- Bottom plate of a welded headstock box; the only part of it that touches the bed.
- Datum: bed top, middle slot, front edge of the box; x runs to the rear.
- The bed's 22 mm T-slot runs along y 0 and takes M20 T-nuts. Two pins with 12 mm shanks guide the box in that slot.
- Side plates, 12 mm thick, stand at y ±283 and are welded on, 2 mm clear of the bed. A front plate is welded on top, from x 0 to 12. A rear cover closes the box at x 546.
- Spindle axis 665 mm up. Loads: 15 kN down at x -149, 12 kN toward the rear, 3 kN m of torque about the spindle.
- The spindle must end up true to the slot after welding.
- Long faces can be ground, not milled.
- 24 a year.

Welding will pull the box out of true, so the plate starts at 25 mm and loses 0.5 mm when its underside is ground afterwards. It is plasma cut from S235, 546 x 566 mm, to fit between the side plates.

Three M20 screws in the middle slot hold it, at x 80, 200 and 470. The rearward thrust tips the box with 12 x 0.665 = 8 kN m. The front screw, 466 mm from the rear edge, would hold that alone with 17 kN. The torque adds 3 / 0.283 = 10.6 kN over all three.

The pins stand at x 35 and 520, near the plate's ends, so that their play turns the box little. Their holes are reamed after welding, in line with the spindle.

CAD program (build123d, mm):

```python
"""Headstock base."""

from functools import cache
from build123d import *

SLOT_PIN = (12, 18, 14)  # shank, its length, head's height: two under the box line it up with the middle slot
GRIND_STOCK = 0.5
HEAD_L = 550
HEAD_W = 590
HEAD_WALL = 12
HEAD_BASE_T = 25 - GRIND_STOCK
HEAD_COVER_T = 4
HEAD_BOLT_X = (80, 200, 470)
HEAD_PIN_X = (35, 520)
CLEAR = {3: 3.4, 4: 4.5, 5: 5.5, 6: 6.6, 8: 9, 10: 11, 12: 13.5, 16: 17.5, 20: 22}
ON = (Align.CENTER, Align.CENTER, Align.MIN)


def cut(places, tool):
    with Locations(*places):
        add(tool, mode=Mode.SUBTRACT)


def drill(places, d, depth, above=0):
    """Plain holes along the z of each place, from depth below it to above over it."""
    cut(places, Solid.make_cylinder(d / 2, depth + above, Plane.XY.offset(-depth)))


HEAD_IN = HEAD_W - 2 * HEAD_WALL
HEAD_BACK = HEAD_L - HEAD_COVER_T


def plate(x0, x1, width, t):
    """A flat piece on z = 0, centred in y."""
    with Locations(((x0 + x1) / 2, 0, 0)):
        Box(x1 - x0, width, t, align=ON)


@cache
def make_headstock_base():
    with BuildPart() as part:
        plate(0, HEAD_BACK, HEAD_IN, HEAD_BASE_T)
        drill([Pos(x, 0) for x in HEAD_BOLT_X], CLEAR[20], 0, HEAD_BASE_T)
        drill([Pos(x, 0) for x in HEAD_PIN_X], SLOT_PIN[0], 0, HEAD_BASE_T)
    return part.part


result = make_headstock_base()
```
